Operators read the positions of two gear levers on this plate, which also hides the screws of the 196 x 332 mm iron cover beneath. From the cover's centre, the 18 mm lever shafts stand at x -42, y 92 and -50; a 12 mm ball lies 26 mm above each shaft and a 6 mm pin 23 mm below. The lever hubs are 68 mm across and turn 1.2 mm above the cover; their pointers face right, the upper one stopping 22.5° above and below level, the lower one at level and 52.5° to each side. Oily hands touch the plate daily, and 60 are made a year.

The hubs leave 1.2 mm, so the plate is 1 mm thick and they turn 0.2 mm clear of it. Aluminium 5052-H32 is stiff enough on a flat cover, and doesn't rust under oily hands. A laser cuts the outline and holes and engraves the marks in the same holding, with no tooling.

At 192 x 328 mm the plate stays 2 mm inside the cover's edge. Its corners are rounded 3 mm and the front edge is bevelled 0.2 mm. Holes of 20, 13 and 7 mm pass the shafts, balls and pins with room to spare, and six 3.4 mm holes near the rim take M3 screws.

Two ticks belong to the upper lever and three to the lower. Each is 20 mm long and starts 38 mm from the shaft's axis, 4 mm outside the hub, where the pointer leads the eye.

CAD program (FreeCAD, mm):

```python
"""Speed plate. Engraved opposite each lever with a tick for each of its positions."""

import FreeCAD as App
import Part
from FreeCAD import Vector
from math import cos, radians, sin


def polar(radius, angle, centre=(0, 0)):
    return centre[0] + radius * cos(radians(angle)), centre[1] + radius * sin(radians(angle))


def bolt_frame(width, height, across, down, centre=(0, 0)):
    """Places evenly spaced round a rectangle."""
    return [(centre[0] + width * (i / (across - 1) - 0.5), centre[1] + height * (k / (down - 1) - 0.5))
            for i in range(across) for k in range(down) if i in (0, across - 1) or k in (0, down - 1)]


CLEARANCE = {3: 3.4, 5: 5.5, 6: 6.6, 8: 9, 12: 13.5}
PLATE_BEVEL = 0.2
SHIFTER_AT = (-171, 480)
SPEED_PLATE, PLATE_THICK, PLATE_TICK, PLATE_SCREWS = (192, 328), 1, (20, 0.6), bolt_frame(182, 318, 2, 3)
LEVER_X, RANGE_Z, SPEED_Z = -213, 572, 430
RANGE_SWING = 45
SPEED_SWING = 52.5
LEVER_SHAFT_D = 18
DETENT_R = 26
BALL_D = 12
STOP_R = 23
STOP_PIN_D = 6


def upright(centre, z, turn=0):
    return App.Placement(Vector(*centre, z), App.Rotation(Vector(0, 0, 1), turn))


def relative(point, origin):
    return point[0] - origin[0], point[1] - origin[1]


LEVERS = [(LEVER_X, RANGE_Z), (LEVER_X, SPEED_Z)]
LEVER_AXES = [relative(centre, SHIFTER_AT) for centre in LEVERS]
DETENT_HOLES, STOP_HOLES = [polar(DETENT_R, 90, axis) for axis in LEVER_AXES], [polar(STOP_R, 270, axis) for axis in LEVER_AXES]
PLATE_TICKS = [upright(polar(48, k * swing, axis), PLATE_THICK, k * swing)
               for axis, swing, steps in zip(LEVER_AXES, (RANGE_SWING, SPEED_SWING), ((-0.5, 0.5), (-1, 0, 1))) for k in steps]

width, height = SPEED_PLATE
plate = Part.makeBox(width, height, PLATE_THICK, Vector(-width / 2, -height / 2, 0))
plate = plate.makeFillet(3, [e for e in plate.Edges if abs(e.CenterOfMass.z - PLATE_THICK / 2) < 0.01])
plate = plate.makeChamfer(PLATE_BEVEL, [e for e in plate.Edges if e.CenterOfMass.z > PLATE_THICK - 0.01])

cutters = []
for centres, diameter in ((LEVER_AXES, LEVER_SHAFT_D + 2), (DETENT_HOLES, BALL_D + 1), (STOP_HOLES, STOP_PIN_D + 1), (PLATE_SCREWS, CLEARANCE[3])):
    for x, y in centres:
        cutters.append(Part.makeCylinder(diameter / 2, PLATE_THICK + 2, Vector(x, y, -1)))

length, thick = PLATE_TICK
tick = Part.makeBox(length, thick, 0.6, Vector(-length / 2, -thick / 2, -0.3))
for place in PLATE_TICKS:
    cutters.append(tick.transformed(place.toMatrix()))

result = plate.cut(cutters)
Part.show(result)
```
